This lid closes a driverless truck and is its control panel. 150 a year, seen by every customer.

Datum: floor, centre line, back of mast. The body is 800 wide and its front 830 forward. From 235 off centre its corners slant back at 27 degrees, and its rim is 1,000 high. Behind the lid stands a bulkhead, its face 146 forward, 1,138 high and 1,050 at its sides, so the lid needs no back of its own. Two hinges, 190 off centre, have pins 152 forward and 1,132 high; the lid lies 6 above them, on two M5 threads each, 36 apart and 28 ahead.

It carries a touchscreen (cut-out 206 x 126, studs 224 x 144) facing a standing person, and ten fittings in 22.3 mm holes: three by the screen, a stop and a lamp each side, pendant socket, antenna, and a lock 974 high on the right corner. Add a pendant holder (M5, 50 apart), a 128 mm bow handle in front and two cable clamps inside (M5, 126 apart).

At 150 a year a pressed lid is out, so the hood is flat facets folded from one blank of 2 mm DC01. A top, five slopes and five skirts take ten folds. The open corners are welded and ground, then powder coated. The folds stiffen the thin sheet.

The skirts stand 12 mm outside the body, so 10 mm stays free inside them. They hang down to 905, 95 below the rim, which hides the joint and gives the lock and handle a vertical face.

The front slope runs in 190 while it rises 124, about 33 degrees from level. That tilts the screen toward a standing person and gives 227 mm of slope for it. The side slopes are steeper, so the stop buttons can be seen and hit from the flank. All openings are laser-cut in the flat blank, clear of the folds.

CAD program (CadQuery, mm):

```python
"""Hood. One blank, folded ten times; the seams are welded and ground."""

import cadquery as cq
from math import cos, degrees, radians, sin, tan

SIDES = (1, -1)  # right, left
CLEAR = {3: 3.4, 4: 4.5, 5: 5.5, 6: 6.6, 8: 9, 10: 11, 12: 13.5, 16: 17.5}  # ISO 273, medium
PANEL_HOLE = 22.3  # IEC 60947-5-1 mounting hole
HALF, FRONT, NOSE, FACET = 400, -830, 235, 27  # half width; front face, its half width, angle of the corner facets
MAST_DEPTH = 140
BULKHEAD = 6
BAY_BACK = -MAST_DEPTH - BULKHEAD
SKIN, SKIN_BEND = 2, 2
HOOD_GAP, HOOD_HEM, HOOD_CREASE, HOOD_TOP = 12, 905, 1016, 1140
HOOD_BACK, HOOD_HEM_BACK = -160, -237
HOOD_RUNS = (190, 170, 118)  # how far the front, corner and side slopes run in
SCREEN_UP = 114
SCREEN_CUTOUT = (206, 126)
SCREEN_STUDS = [(x, y) for x in (-112, 112) for y in (-72, 72)]
BUTTON_X, BUTTON_UP = -160, (56, 120, 184)
STOP_AT, LAMP_AT = (-634, 40), (-524, 112)  # y, and the way up the side slope
SOCKET_AT = (68, 42)
CRADLE_AT = (20, 92)
CRADLE_SCREWS = (-25, 25)
PENDANT_LEAN = -12
HANDLE_Z, HANDLE_SPAN = 970, 128
LOCK_AT = (70, 974)
ANTENNA_AT = (-255, -340)
HINGE_X = 190
HINGE_REACH = 6
HINGE_SCREWS = [(x, 28) for x in (-18, 18)]
HINGE_Y = BAY_BACK - HINGE_REACH
CLAMP_END = 7
HOOD_CLAMP = 140
HOOD_CLAMP_Y = (-330, -505)


def plan(front, corner=None, side=None):
    """The two right-hand corners of the body's plan, with its front, facet and side moved out by so much."""
    corner, side = front if corner is None else corner, front if side is None else side
    s, c = sin(radians(FACET)), cos(radians(FACET))
    return (NOSE + (corner - front * c) / s, FRONT - front), (HALF + side, FRONT + ((HALF + side - NOSE) * s - corner) / c)


def facet(side=1, out=0):
    """The plane of a corner facet: its origin at the nose on the floor, y up, z outward."""
    s, c = sin(radians(FACET)), cos(radians(FACET))
    return cq.Plane((side * (NOSE + out * s), FRONT - out * c, 0), (c, side * s, 0), (side * s, -c, 0))


def both_sides(points):
    """A right-hand run of points, and its mirror image back again."""
    return [*points, *((-x, y) for x, y in reversed(points))]


def outline(points):
    return cq.Face.makeFromWires(cq.Wire.makePolygon(points, close=True))


def bore(d, plane, points):
    """Cutters for holes through the skin, square to its outer plane."""
    return cq.Workplane(plane).pushPoints(points).circle(d / 2).extrude(-SKIN)


def clamp_screws(length):
    return [side * (length / 2 - CLAMP_END) for side in SIDES]


def hood_facets():
    """The hood's outer faces by name: the face that each is folded from, and its corners, anticlockwise from outside."""
    level = lambda corners, z: [cq.Vector(x, y, z) for x, y in both_sides([(-x, y) for x, y in corners])]
    rim = lambda corners, back: [(corners[1][0], back), *reversed(corners)]
    top = level(rim(plan(*(HOOD_GAP - run for run in HOOD_RUNS)), HOOD_BACK), HOOD_TOP)
    crease, hem = level(rim(plan(HOOD_GAP), HOOD_BACK), HOOD_CREASE), level(rim(plan(HOOD_GAP), HOOD_HEM_BACK), HOOD_HEM)
    facets = {"top": (None, top)}
    for k, name in enumerate(("left", "left corner", "front", "right corner", "right")):
        facets[name] = ("top", [crease[k], crease[k + 1], top[k + 1], top[k]])
        facets[name + " skirt"] = (name, [hem[k], hem[k + 1], crease[k + 1], crease[k]])
    return facets


def hood_plane(name):
    """A facet's plane: its origin in the middle of its lower edge, y up the slope, z outward."""
    a, b, c = hood_facets()[name][1][:3]
    return cq.Plane((a + b) * 0.5, b - a, (b - a).cross(c - b))


def on_side_slope(side, y, up):
    plane = hood_plane("right" if side > 0 else "left")
    return plane, (side * (y - plane.origin.y), up)


def hood_flat(name):
    """A facet's flat part: drawn back from each fold by the bend, and from each seam to leave a weld gap."""
    facets, plane = hood_facets(), hood_plane(name)
    parent, corners = facets[name]
    edges = []
    for a, b in zip(corners, corners[1:] + corners[:1]):
        back = 0
        for other, (its_parent, its_corners) in facets.items():
            if other != name and a in its_corners and b in its_corners:
                turn = tan(plane.zDir.getAngle(hood_plane(other).zDir) / 2)
                back = (SKIN + SKIN_BEND) * turn if other == parent or its_parent == name else SKIN * turn + 0.15
        inward = plane.zDir.cross(b - a).normalized()
        edges.append((a + inward * back, (b - a).normalized(), inward))
    return [p + way * ((q - p).dot(inward) / way.dot(inward)) for (p, way, _), (q, _, inward) in zip(edges[-1:] + edges[:-1], edges)]


def cradle_place():
    plane = hood_plane("right corner")
    return cq.Plane(plane.toWorldCoords(CRADLE_AT), plane.xDir, plane.zDir).rotated((0, 0, PENDANT_LEAN))


def hood_fittings():
    """Where the 22 mm controls sit: the plane of each, and its point there."""
    front = hood_plane("front")
    return {"button": [(front, (BUTTON_X, up)) for up in BUTTON_UP], "stop": [on_side_slope(side, *STOP_AT) for side in SIDES],
            "lamp": [on_side_slope(side, *LAMP_AT) for side in SIDES], "socket": [(hood_plane("right corner"), SOCKET_AT)],
            "antenna": [(cq.Plane.XY((0, 0, HOOD_TOP)), ANTENNA_AT)], "lock": [(facet(1, HOOD_GAP), LOCK_AT)]}


def hood_clamp_screws():
    return [(x, y) for y in HOOD_CLAMP_Y for x in clamp_screws(HOOD_CLAMP)]


hood = cq.Workplane()
for name, (parent, _) in hood_facets().items():
    plane, flat = hood_plane(name), hood_flat(name)
    hood = hood.union(cq.Solid.extrudeLinear(outline(flat), plane.zDir * -SKIN))
    if parent:
        way, above = plane.xDir, hood_plane(parent).zDir
        centre = flat[3] - plane.zDir * (SKIN + SKIN_BEND)
        ends = sorted((p - centre).dot(way) for p in hood_flat(parent) if abs((p - centre - way * (p - centre).dot(way)).Length - SKIN - SKIN_BEND) < 0.01)
        a, b = flat[3] + way * (max(0, ends[0]) + 1), flat[3] + way * (min((flat[2] - flat[3]).Length, ends[-1]) - 1)
        section = outline([a, b, b - plane.zDir * SKIN, a - plane.zDir * SKIN])
        hood = hood.union(cq.Solid.revolve(section, degrees(plane.zDir.getAngle(above)), centre, centre - way))

for places in hood_fittings().values():
    for plane, point in places:
        hood = hood.cut(bore(PANEL_HOLE, plane, [point]))

front = hood_plane("front")
screen = (
    cq.Workplane(front)
    .center(0, SCREEN_UP)
    .rect(*SCREEN_CUTOUT)
    .extrude(-SKIN)
    .edges(cq.selectors.ParallelDirSelector(front.zDir))
    .fillet(3)
)
hood = hood.cut(screen).cut(bore(CLEAR[4], front, [(x, SCREEN_UP + y) for x, y in SCREEN_STUDS]))

hood = hood.cut(bore(CLEAR[5], cradle_place(), [(0, up) for up in CRADLE_SCREWS]))
hood = hood.cut(bore(CLEAR[6], hood_plane("front skirt"), [(side * HANDLE_SPAN / 2, HANDLE_Z - HOOD_HEM) for side in SIDES]))
hinge_screws = [(side * HINGE_X + x, HINGE_Y - y) for side in SIDES for x, y in HINGE_SCREWS]
hood = hood.cut(bore(CLEAR[5], cq.Plane.XY((0, 0, HOOD_TOP)), hood_clamp_screws() + hinge_screws))

result = hood
```
